A two-step gear in a servo's greased train runs on a fixed 2 mm pin at up to 574 rpm, between the deck (height 0) and a cover at 10.3 mm. It is driven at 7.4 mm centres by a 9-tooth pinion of module 0.4, from 4.3 to 7.5 mm, and drives a 34-tooth PPS wheel of module 0.5 at 10.75 mm centres, from 0.25 to 3.95 mm, all with 25° teeth; at stall these see 28 and 66 N. Two neighbours crowd it: the driving gear's own wheel, 10.7 mm across, passes over it from 7.85 to 10.05 mm, and a pinion 9 mm across stands beside it at 10.75 mm. Make 100,000 a year.

Everything round this gear is close. The centres ask for 28 and 9 teeth. The wheel is 11.8 mm across and passes the pinion beside it with 10.75 − 5.9 − 4.5 = 0.35 mm to spare.

Above the wheel a hub has to reach the cover, or the gear could climb its pin. The overhead wheel comes within 7.4 − 5.34 = 2.06 mm of this axis, so the hub is only 3.6 mm across, with 0.8 mm of wall and about 0.2 mm of clearance.

The pinion is the loaded end, at roughly 100 MPa in the root at stall. That rules out acetal; PBT-GF30 bears about 135 and runs against a PPS wheel. It is moulded with all its teeth in one half of the mould, so both sets run true to the cored bore, which is then drilled and reamed to 0.03 mm of play.

CAD program (build123d, mm):

```python
"""Third gear, on the z axis. Heights count from the back of the servo's case: the deck, the brief's height 0, is at z = 20.8."""

from math import acos, atan, cos, degrees, hypot, pi, radians, sin, tan
from typing import NamedTuple
from build123d import *

DEPTH = 34
DRAFT, CORE_DRAFT = 1, 0.5
LEAD_IN, FLOOR_R = 0.3, 0.35
OUTPUT_AT = (0, 12)
RECESS_DEPTH = 1.8
REAMED_PLAY = 0.03
END_PLAY = 0.1  # at each end of a gear
WALL_GAP, WHEEL_GAP = END_PLAY + 0.15, 2 * END_PLAY + 0.15  # a wheel's face to the case, and to the next wheel


class Mesh(NamedTuple):
    module: float
    pinion: int
    wheel: int
    shift: float  # the pinion's, in modules; the wheel has as much the other way
    stout: float  # likewise, tooth thickness given to the weaker resin
    addendum: float  # the pinion's; the wheel's is one module
    base: float  # height of the wheel's underside
    face: float
    backlash: float = 0.04
    closer: float = 0  # the centres stand so much nearer than the pitch circles ask, which takes up some of the backlash

    @property
    def centres(self):
        return self.module * (self.pinion + self.wheel) / 2 - self.closer

    @property
    def pinion_d(self):
        return self.module * (self.pinion + 2 * (self.addendum + self.shift))

    @property
    def top(self):
        return self.base + self.face


def toward(point, radius, angle):
    return point[0] + radius * cos(radians(angle)), point[1] + radius * sin(radians(angle))


DECK_TOP = 20.8
HORN_FLOOR = DEPTH - RECESS_DEPTH - 1.1
GEAR_TOP = HORN_FLOOR - WALL_GAP
MESH_4 = Mesh(0.5, 9, 34, 0.4, 0.1, 0.95, DECK_TOP + WALL_GAP, 3.7)
UPPER_BASE = MESH_4.top + WHEEL_GAP  # over the wheel that this gear drives
MESH_5 = Mesh(0.8, 9, 24, 0.2, -0.1, 0.9, UPPER_BASE, GEAR_TOP - UPPER_BASE)
MESH_3 = Mesh(0.4, 9, 28, 0.25, 0, 0.95, UPPER_BASE, 3.2, backlash=0.08)
PRESSURE_ANGLE, TIP_CLEARANCE = 25, 0.1
FLANK_DEPTH = 0.7  # modules under the pitch line, where the root's round begins
FOURTH_HEADING = 255
THIRD_HEADING = -22
FOURTH_AT = toward(OUTPUT_AT, MESH_5.centres, FOURTH_HEADING)
THIRD_AT = toward(FOURTH_AT, MESH_4.centres, THIRD_HEADING)
WEB_RECESS = 0.8


class Pin(NamedTuple):
    at: tuple
    d: float
    length: float
    foot: float
    seat: float  # the face of its boss, which its gear runs on
    boss_d: float
    play: float

    @property
    def bore(self):
        return self.d + self.play

    @property
    def hub_base(self):
        return self.seat + END_PLAY


THIRD_PIN = Pin(THIRD_AT, 2, 16, 17, DECK_TOP, 4, REAMED_PLAY)
HUB_TOP = HORN_FLOOR - END_PLAY
HUB_WALL = 0.8


def level(z):
    return Plane.XY.offset(z)


def round_sketch(z, d, *points):
    with BuildSketch(level(z)) as sketch:
        with Locations(*(points or [(0, 0)])):
            Circle(d / 2)
    return sketch.sketch


def drafted(sketch, height, angle=DRAFT, end_r=0.0):
    """A level sketch extruded along z, with walls that lean in by this angle (out, if it is negative) and a rounded far end."""
    bodies = []
    for face in sketch.faces():
        with BuildPart(mode=Mode.PRIVATE) as body:
            extrude(face, abs(height), dir=(0, 0, height))
            walls = body.faces().filter_by(lambda f: abs(f.normal_at().Z) < 0.5)
            draft(walls, Plane(face.center(), z_dir=(0, 0, height)), angle)
            if end_r:
                fillet(body.faces().sort_by(Axis.Z)[-1 if height > 0 else 0].edges(), end_r)
        bodies.append(body.part)
    return bodies


def half_section(*points):
    """A profile of (radius, z) points, to be revolved about z."""
    with BuildSketch(Plane.XZ) as sketch:
        Polygon(*points, align=None)
    return sketch.sketch


def seat_cutter(d, depth, lead=LEAD_IN, angle=0.0):
    """A flat-bottomed hole with a lead-in, from z = 0 along z by depth, which may be negative."""
    step, lean = lead if depth > 0 else -lead, (abs(depth) - lead) / 2 * tan(radians(angle))
    with BuildPart() as cutter:
        revolve(half_section((0, 0), (d / 2 + lean + lead, 0), (d / 2 + lean, step), (d / 2 - lean, depth), (0, depth)), Axis.Z)
    return cutter.part


def gear_outline(z, module, count, shift, stout, addendum, mate_addendum, backlash):
    """Involute teeth, each flank two arcs, with one round from flank to flank; the first tooth points along x."""
    alpha, pitch, step = radians(PRESSURE_ANGLE), module * count / 2, 360 / count
    base, tip = pitch * cos(alpha), pitch + module * (addendum + shift)
    thickness = module * (pi / 2 + 2 * shift * tan(alpha) + stout) - backlash / 2
    half_at_base = thickness / (2 * pitch) + tan(alpha) - alpha
    foot_roll, tip_roll = (tan(acos(base / radius)) for radius in (max(base, pitch - module * (FLANK_DEPTH - shift)), tip))
    to_gap = foot_roll + pi / count - half_at_base
    root = min(base * (1 / cos(to_gap) - tan(to_gap) + foot_roll), pitch - module * (mate_addendum - shift) - TIP_CLEARANCE)

    def flank(middle, side):
        rolls = [foot_roll + (tip_roll - foot_roll) * share for share in (0, 0.3, 0.55, 0.8, 1)]
        return [toward((0, 0), base * hypot(1, roll), middle + side * degrees(half_at_base - roll + atan(roll))) for roll in rolls]

    edges = []
    for middle in (k * step for k in range(count)):
        points = [*flank(middle, -1), toward((0, 0), tip, middle), *reversed(flank(middle, 1)), toward((0, 0), root, middle + step / 2), flank(middle + step, -1)[0]]
        edges += [Edge.make_three_point_arc(*[(x, y, z) for x, y in points[k:k + 3]]) for k in range(0, len(points) - 1, 2)]
    return Face(Wire(edges))


def pinion_outline(z, mesh):
    return gear_outline(z, mesh.module, mesh.pinion, mesh.shift, mesh.stout, mesh.addendum, 1, mesh.backlash)


def wheel_outline(mesh):
    return gear_outline(mesh.base, mesh.module, mesh.wheel, -mesh.shift, -mesh.stout, 1, mesh.addendum, mesh.backlash)


def web_outline(z, mesh, hub_d):
    """The ring between a wheel's hub and its rim."""
    with BuildSketch(level(z)) as sketch:
        Circle(mesh.module * (mesh.wheel / 2 - mesh.shift - 3.5))
        Circle(hub_d / 2, mode=Mode.SUBTRACT)
    return sketch.sketch


def gear_bore(pin):
    with BuildPart() as bore:
        with Locations((0, 0, pin.hub_base)):
            add(seat_cutter(pin.bore, HORN_FLOOR - pin.seat, 0.15))
    return bore.part


pin, hub_d = THIRD_PIN, THIRD_PIN.bore + 2 * HUB_WALL
with BuildPart() as gear:
    extrude(wheel_outline(MESH_3), MESH_3.face)
    extrude(pinion_outline(MESH_4.base, MESH_4), MESH_3.base - MESH_4.base)
    extrude(round_sketch(pin.hub_base, hub_d - 0.2), MESH_4.base - pin.hub_base)
    add(drafted(web_outline(MESH_3.top, MESH_3, hub_d + 0.6), -WEB_RECESS, DRAFT, FLOOR_R), mode=Mode.SUBTRACT)
    add(drafted(round_sketch(HUB_TOP, hub_d), MESH_3.top - HUB_TOP, -CORE_DRAFT))
    add(gear_bore(pin), mode=Mode.SUBTRACT)

result = gear.part
```
